A wide control cabinet has two doors that meet in the middle, and their latches need something to catch. The same opening must be free of obstructions when the wiring panel, 1,180 mm wide, goes in or out.

Use the middle of the opening as datum. The cabinet is 495 mm high outside, of 2 mm sheet. Along the floor and the roof a lip 28 mm high stands in the plane of the front, leaving 439 mm clear between them. Each door has a quarter-turn latch 68 mm to the side and about 52 mm up. Its cam is 20 mm wide, reaches 48 mm toward the middle, and closes behind this part. The latch shafts are ordered to suit its thickness.

Allow for someone pulling at both closed doors with 100 N each. Indoors, 50 a year.

It has to come out for the panel, so it is screwed in rather than welded. A flat bar-shaped plate, 60 x 485 x 6 mm, is laser-cut from S235 and zinc plated. It sits behind both lips. Being longer than the clear opening, it goes in turned on its side and is then swung upright, with 3 mm to spare at each end.

The cams reach to 20 mm from the middle and the plate to 30 mm, so each catches 10 mm. Pulled with 200 N over the 452 mm between screws, it sees 63 MPa and bends 1.7 mm. At 3 mm thick it would bend eight times as far, and the doors would gape.

Four M6 threads, 44 x 452 mm apart, are tapped in the plate itself. Screws go in from the front, so no loose nuts are needed.

The part in OpenSCAD (millimetres):

```openscad
// Mullion.

$fn = 96;

eps = 0.01;
sides = [-1, 1];
mullion = [60, 485, 6];
mullion_holes = [44, 452];
corner_r = 2;
hole_d = 6;

// The four corners of a hole pattern.
module grid(dx, dy) {
    for (i = sides, j = sides)
        translate([i * dx / 2, j * dy / 2, 0])
            children();
}

module rounded_rectangle(size, r) {
    offset(r = r)
        square([size[0] - 2 * r, size[1] - 2 * r], center = true);
}

difference() {
    linear_extrude(height = mullion[2])
        rounded_rectangle(mullion, corner_r);

    grid(mullion_holes[0], mullion_holes[1])
        translate([0, 0, -eps])
            cylinder(d = hole_d, h = mullion[2] + 2 * eps);
}
```
